- In a robot's elbow housing: holds the forearm's roll motor, allows belt tensioning, and gives two cable holders a footing.
- Datum: motor axis, x across, y up.
- Motor: 40 mm frame, 0.6 kg, Ø30 pilot, two M4 screws on Ø46 at 45° and 225°.
- Housing: two bosses, Ø12.2 at the face, with M4 threads at x ±30, y = 0.
- Belt runs straight down to a pulley 36.9 mm below. Useful pull 55 N. Travel needed: 3 mm.
- A 12 mm cable bundle passes through the plate's plane at (0, −36.9) and must not touch it.
- Cable holders, two M3 screws each: (20, −58.4) with (34, −58.4), and (13.5, −29.9) with (13.5, −43.9).
- Sealed, dry space. Yearly need: 1,200.

One flat piece can do all three jobs if it goes round the cable. I cut it by laser from 4.76 mm S235, drill and tap it in a jig, and zinc plate it. The thickness gives M4 more than six threads.

The upper part is a bar across both bosses, with a Ø30.5 hole for the motor's pilot and two M4 threads. Its two slots are 7.5 mm long and stand upright, in line with the belt. M4 screws can move 3.5 mm in them.

On the right a tongue runs down to y = −64 and takes the four M3 threads. Beside the cable its edge stays at x = 9, so a 12 mm bundle on the centre line has 3 mm of air. The inner corner is rounded by 5 mm. The holders shift with the plate when the belt is tightened, which a loose bundle tolerates.

CAD program (FreeCAD, mm):

```python
"""Roll motor plate."""

import math
import FreeCAD as App
import Part
from FreeCAD import Vector

ELBOW_OFFSET = 35
CENTRE = ((0, 0),)
PLATE = 4.76
CLEAR = {3: 3.4, 4: 4.5, 5: 5.5, 6: 6.6, 8: 9, 10: 11}

MOTOR_100 = {"pilot": 30, "circle": 46, "screw": 4}
MOTOR_4_AT = (0, ELBOW_OFFSET + 36.9)
ELBOW_TIE = (27, 6.5)
ROLL_TIE = (6.5, ELBOW_OFFSET)
BRACKET_BOLTS = (14, 7)


def polar(r, angle, about=(0, 0)):
    return about[0] + r * math.cos(math.radians(angle)), about[1] + r * math.sin(math.radians(angle))


def ring(count, circle, about=(0, 0), first=0.5):
    return tuple(polar(circle / 2, (k + first) * 360 / count, about) for k in range(count))


def outline(corners):
    """The face inside straight lines that touch the round corners (u, v, radius), listed anticlockwise."""
    rounds = [(Vector(u, v, 0), r) for u, v, r in corners]
    pairs = list(zip(rounds, rounds[1:] + rounds[:1]))
    normals = [math.atan2((b - a).y, (b - a).x) - math.acos((ra - rb) / (b - a).Length) for (a, ra), (b, rb) in pairs]

    def on(corner, angle):
        return corner[0] + Vector(math.cos(angle), math.sin(angle), 0) * corner[1]

    edges = []
    for k, (corner, following) in enumerate(pairs):
        hand = math.copysign(1, corner[1])
        turn = hand * (hand * (normals[k] - normals[k - 1]) % math.tau)
        edges.append(Part.Arc(*(on(corner, normals[k - 1] + turn * f) for f in (0, 0.5, 1))).toShape())
        edges.append(Part.LineSegment(on(corner, normals[k]), on(following, normals[k])).toShape())
    return Part.Face(Part.Wire(edges))


def pad(corners):
    """Extrudes an outline given by its corners through the plate's thickness."""
    return outline(corners).extrude(Vector(0, 0, PLATE))


def boss(d, spots=CENTRE):
    """Cutters for round holes."""
    return [Part.makeCylinder(d / 2, PLATE, Vector(u, v, 0)) for u, v in spots]


def slot(length, width, spot):
    """Cutter for a slot along y, of that overall length."""
    u, v = spot
    reach = (length - width) / 2
    return pad(((u, v - reach, width / 2), (u, v + reach, width / 2)))


# Where the two screws of each cable bracket fall, as (x, z) on the elbow housing
ELBOW_TIE_SCREWS = (
    [(ELBOW_TIE[0] + s * BRACKET_BOLTS[0] / 2, ELBOW_TIE[1] + BRACKET_BOLTS[1]) for s in (-1, 1)]
    + [(ROLL_TIE[0] + BRACKET_BOLTS[1], ROLL_TIE[1] + s * BRACKET_BOLTS[0] / 2) for s in (-1, 1)]
)
PLATE_4_SPOTS = ((-30, 0), (30, 0))

# The motor's axis is the origin; the slots let the plate slide along y to tighten the belt.
shape = ((-31, -4, 7), (-17, -15, 7), (4, -27, -5), (14, -45, 5), (20, -59, 5), (35, -59, 5), (37, -6, 6), (18, 14, 7), (-18, 14, 7), (-31, 4, 7))
plate = pad(shape)

cutters = boss(MOTOR_100["pilot"] + 0.5)
cutters += [slot(CLEAR[4] + 3, CLEAR[4] + 0.3, spot) for spot in PLATE_4_SPOTS]

# Tapped holes
cutters += boss(MOTOR_100["screw"], ring(4, MOTOR_100["circle"])[::2])
cutters += boss(3, [(u, v - MOTOR_4_AT[1]) for u, v in ELBOW_TIE_SCREWS])

result = plate.cut(cutters)
Part.show(result)
```
